This hood keeps rain and spray from above off the electronics of a crop-spraying drone, and comes off for service. Measured from the point on the floor plate's top face where the arms cross, the plate is centred 4 mm ahead, 365 mm long and 294 mm wide with sides drawn in to 276 mm; four 40 mm arm tubes leave on the 45 degree diagonals with their axes 25 mm up, a deck with its screws reaches 55 mm up, and a controller of 80 x 80 mm on it reaches 78 mm. Four sideways M2.5 threads sit 5 mm up in blocks whose outer faces are 136 mm from the middle, 49 mm behind and 57 mm ahead of it; the hood bears only handling and rotor wash, 400 a year are needed, and tooling must stay cheap.

At 400 a year a vacuum-formed ABS shell needs one simple mould, where injection moulding would need a large steel one. A 2 mm sheet thins to about 1.35 mm, and the sides lean 3 degrees so that the shell releases.

The rim follows the floor plate and stops 0.4 mm above it. It has no seal, so the hood sheds rain but won't keep out a hose.

Each arm passes through an arch 45 mm wide, concentric with its tube, which leaves 2.5 mm at the sides and top. The arches are open at the bottom, so the hood lifts straight off the arms after four screws. Their 2.9 mm holes are trimmed through the skirt.

The roof rises 94 mm above the rim at its highest. Its two ridges and two valleys stiffen the thin sheet, and the shoulder is rounded by 12 mm. Each side also has an 8 x 5 mm slot. Paint finishes the outside.

The part in CadQuery (millimetres):

```python
"""Canopy. The arms cross at X = Y = 0, the floor plate's top face lies at Z = 455, and -Y is ahead."""

from math import cos, radians, sin, tan
import cadquery as cq


def polar(radius, angle):
    """The point at that radius on an arm's line."""
    return radius * cos(radians(angle)), radius * sin(radians(angle))


CLEAR = {2.5: 2.9, 3: 3.4, 5: 5.5}
ARM_Z = 480
ARM_ANGLES = (45, 135, 225, 315)
CLAMP_H = 50
DECK_Z = ARM_Z - CLAMP_H / 2
CANOPY_Y = -4
CANOPY_WALL = 1.35  # what a 2 mm sheet thins to
CANOPY_DRAFT, SHOULDER_R = 3, 12
CANOPY_SIDE, CANOPY_BLANK_H, RIM_GAP = 138, 110, 0.4
CANOPY_PLAN = [(0, 183, 400), (72, 180, 30), (147, 109, 15), (147, 88, 20), (CANOPY_SIDE, 72, 25)]  # x, y and corner radius of one quarter
CANOPY_ROWS = [  # y, height of the middle, of the valley, x and height of the ridge, height of its foot, of the side, of the edge
    (-200, 515, 515, 52, 515, 515, 515, 515),
    (-170, 520, 519, 54, 522, 520, 520, 520),
    (-135, 529, 526, 58, 532, 517, 521, 521),
    (-100, 537, 533, 62, 541, 517, 519, 522),
    (-55, 543, 539, 67, 547, 519, 513, 512),
    (-10, 545, 541, 73, 549, 520, 510, 508),
    (40, 542, 539, 78, 546, 521, 513, 512),
    (90, 533, 531, 84, 536, 522, 519, 520),
    (130, 522, 521, 87, 524, 518, 517, 517),
    (165, 509, 509, 89, 510, 508, 507, 507),
    (200, 494, 494, 89, 494, 494, 494, 494),
]
RIDGE_FLANK, EDGE_X, SKY_X, SKY_Z = 27, 150, 175, 600
NOTCH_W, NOTCH_FROM, NOTCH_TO = 45, 150, 200
SKIRT_SCREW_Y, SKIRT_SCREW_H = 53, 5
PORT_Y, PORT_H, PORT_SIZE = 18, 15, (8, 5)
SKIRT_SCREWS = [CANOPY_Y + y for y in (SKIRT_SCREW_Y, -SKIRT_SCREW_Y)]


def canopy_plan(z, inset=0):
    """The canopy's outline at height z, with its corners rounded."""
    right = [(x, -y, r) for x, y, r in CANOPY_PLAN] + CANOPY_PLAN[::-1]
    corners = right + [(-x, y, r) for x, y, r in right[-2:0:-1]]
    points = [cq.Vector(x, y + CANOPY_Y, 0) for x, y, _ in corners]
    arcs = []
    for i, (*_, r) in enumerate(corners):
        point = points[i]
        back = (points[i - 1] - point).normalized()
        ahead = (points[(i + 1) % len(points)] - point).normalized()
        half = back.getAngle(ahead) / 2
        start = point + back * (r / tan(half))
        middle = point + (back + ahead).normalized() * (r / sin(half) - r)
        end = point + ahead * (r / tan(half))
        arcs.append([(p.x, p.y) for p in (start, middle, end)])

    plan = cq.Workplane("XY", origin=(0, 0, z)).moveTo(*arcs[-1][2])
    for start, middle, end in arcs:
        plan = plan.lineTo(*start).threePointArc(middle, end)
    plan = plan.close()
    return plan.offset2D(-inset) if inset else plan


def canopy_sky(inset):
    """All that lies above the canopy's top: a crown, two valleys, two ridges and two scooped sides."""
    sections = []
    for y, middle, valley, x, ridge, foot, side, edge in CANOPY_ROWS:
        toe = x + RIDGE_FLANK
        half = [(0.26 * x, (middle + valley) / 2), (0.52 * x, valley), (0.78 * x, (valley + ridge) / 2), (x, ridge),
                ((x + toe) / 2, (ridge + foot) / 2), (toe, foot), ((toe + EDGE_X) / 2, side), (EDGE_X, edge), (SKY_X, edge)]
        points = [(-u, v) for u, v in half[::-1]] + [(0, middle)] + half
        steps = [float(i) for i in range(len(points))]
        crest = cq.Edge.makeSpline([cq.Vector(u, v, 0) for u, v in points], parameters=steps)
        ways = [crest.tangentAt(step, mode="parameter") for step in steps]
        points = [(u + inset * way.y, v - inset * way.x) for (u, v), way in zip(points, ways)]
        section = (
            cq.Workplane("XZ", origin=(0, y, 0))
            .spline(points, parameters=steps)
            .lineTo(SKY_X, SKY_Z)
            .lineTo(-SKY_X, SKY_Z)
            .close()
        )
        sections.append(section.val())
    return cq.Workplane(obj=cq.Solid.makeLoft(sections))


def canopy_body(inset=0, below=0):
    """The canopy as a solid, drawn in by inset, with its skirt carried on below the rim."""
    return (
        canopy_plan(DECK_Z - below, inset - below * tan(radians(CANOPY_DRAFT)))
        .extrude(CANOPY_BLANK_H + below, taper=CANOPY_DRAFT)
        .cut(canopy_sky(inset))
        .faces(">Z")
        .edges()
        .fillet(SHOULDER_R - inset)
    )


canopy = canopy_body().cut(canopy_body(CANOPY_WALL, 1))
canopy = canopy.cut(cq.Workplane("XY", origin=(0, 0, DECK_Z + RIM_GAP)).rect(500, 500).extrude(-10))

for angle in ARM_ANGLES:
    way = (*polar(1, angle), 0)
    notch = (
        cq.Workplane(cq.Plane(origin=(*polar(NOTCH_FROM, angle), DECK_Z), xDir=(0, 0, 1), normal=way))
        .slot2D(CLAMP_H + NOTCH_W, NOTCH_W)
        .extrude(NOTCH_TO - NOTCH_FROM)
    )
    canopy = canopy.cut(notch)

port = (
    cq.Workplane("YZ")
    .center(PORT_Y, DECK_Z + PORT_H)
    .slot2D(*PORT_SIZE)
    .extrude(CANOPY_SIDE + 2, both=True)
)
screws = (
    cq.Workplane("YZ")
    .pushPoints([(y, DECK_Z + SKIRT_SCREW_H) for y in SKIRT_SCREWS])
    .circle(CLEAR[2.5] / 2)
    .extrude(CANOPY_SIDE + 2, both=True)
)
canopy = canopy.cut(port).cut(screws)

result = canopy
```
